The power connector of a servo motor can't sit straight on the housing, because its solder cups would hit the stator. Design what goes between them. Positions are from the connector's centre, as (across, along the shaft).
- Housing: flat panel 41.6 mm wide, four M3 threads on a 29.4 mm square, a 14 x 7 mm lead slot at (0, 13), and an M4 earth screw with a ring lug at (-13, 6).
- Connector: 38.1 mm square flange with holes on the same 29.4 mm square. Its barrel is 28 mm across, and barrel and cups reach 12 mm behind the flange.
- Four leads 2.4 mm thick, three from the slot and one from the ring lug, need room to bend up to the cups.
- Height: under 45 mm.
- Both joints keep out water jets, and the connector's shell must be earthed through the part.
- Painted outside, 20,000 a year.

A small box with thin walls, needed by the thousand and able to conduct, is a die casting in A380. It is 40 mm square, to stay on the panel's flat, with 2.5 mm walls, 1° of draft outside and 2° inside.

At 29.5 mm high it leaves nearly 20 mm between the cups and the panel for the leads to bend. A 29.5 mm opening clears the barrel. Four corner bosses have 3.4 mm holes right through, so one set of long M3 screws can clamp connector and box together.

Small lands stand at each hole, 1.2 mm high below and 0.8 mm above, and stay bare of paint. They carry the screws' load and the earth path. They also stop the squeeze of the gaskets, 1.5 and 1 mm thick, at a fifth. The lower lands fit just inside the frame-shaped gasket and locate it. The screw holes therefore open inside that gasket, and each screw needs a bonded sealing washer under its head, or water runs down the hole into the box.

CAD program (CadQuery, mm):

```python
"""Lead box."""

from math import radians, tan
import cadquery as cq

EDGE_R = 2
DRAFT = 1
CORE_DRAFT = 3
CLEARANCE = {3: 3.4, 4: 4.5}
SHELL_HOLES = 29.4
CUTOUT_D = 29.5
SHELL_LAND_D = 5.2
SHELL_LAND_H = 0.8
BOX_W = 40
BOX_H = 29.5
BOX_WALL = 2.5
BOX_CORNER_R = 5
BOX_BOSS_D = 7
BOX_LAND_H = 1.2
BOX_LAND_D = 5.4


def lean(height, angle=DRAFT):
    """How far a drafted wall moves over that height."""
    return height * tan(radians(angle))


SHELL_SPOTS = [(a * SHELL_HOLES / 2, b * SHELL_HOLES / 2) for a, b in ((1, 1), (-1, 1), (-1, -1), (1, -1))]


def shell_lands():
    """Four lands stand through a receptacle's gasket: they stop its squeeze at a fifth, take the screws' load and earth the shell"""
    return (
        cq.Workplane("XY")
        .pushPoints(SHELL_SPOTS)
        .circle(SHELL_LAND_D / 2 + lean(SHELL_LAND_H, CORE_DRAFT))
        .extrude(SHELL_LAND_H, taper=CORE_DRAFT)
    )


def box_room():
    """The inside of the lead box, between its four screw bosses."""
    a = BOX_W / 2 - BOX_WALL
    b = (SHELL_HOLES - BOX_BOSS_D) / 2
    points = [
        (a, -b), (a, b), (b, b), (b, a), (-b, a), (-b, b),
        (-a, b), (-a, -b), (-b, -b), (-b, -a), (b, -a), (b, -b),
    ]
    return (
        cq.Sketch()
        .polygon(points + points[:1])
        .vertices("<X or >X or <Y or >Y")
        .fillet(EDGE_R)
        .reset()
        .vertices(cq.selectors.BoxSelector((-b - 0.1, -b - 0.1, -1), (b + 0.1, b + 0.1, 1)))
        .fillet(BOX_BOSS_D / 2)
        .reset()
    )


def lead_box_casting():
    outline = cq.Sketch().rect(BOX_W, BOX_W).vertices().fillet(BOX_CORNER_R).reset()
    ceiling = BOX_H - BOX_WALL
    room = cq.Workplane("XY").placeSketch(box_room()).extrude(ceiling, taper=2)
    cutout = cq.Workplane("XY", origin=(0, 0, ceiling)).circle(CUTOUT_D / 2).extrude(BOX_WALL, taper=-6)
    # four bare lands stand on the housing: they earth the box, locate the gasket and stop its squeeze at a fifth
    box_lands = (
        cq.Workplane("XY")
        .workplane(invert=True)
        .pushPoints(SHELL_SPOTS)
        .circle(BOX_LAND_D / 2)
        .extrude(BOX_LAND_H, taper=CORE_DRAFT)
    )
    return (
        cq.Workplane("XY")
        .placeSketch(outline)
        .extrude(BOX_H, taper=DRAFT)
        .cut(room)
        .edges(cq.selectors.BoxSelector((-BOX_W, -BOX_W, ceiling - 0.1), (BOX_W, BOX_W, ceiling + 0.1)))
        .fillet(0.8)
        .cut(cutout)
        .union(box_lands)
        .union(shell_lands().translate((0, 0, BOX_H)))
    )


def make_lead_box():
    # raises the power receptacle clear of the stator
    holes = (
        cq.Workplane("XY", origin=(0, 0, -BOX_LAND_H - 1))
        .pushPoints(SHELL_SPOTS)
        .circle(CLEARANCE[3] / 2)
        .extrude(BOX_LAND_H + BOX_H + SHELL_LAND_H + 2)
    )
    return lead_box_casting().cut(holes)


result = make_lead_box()
```
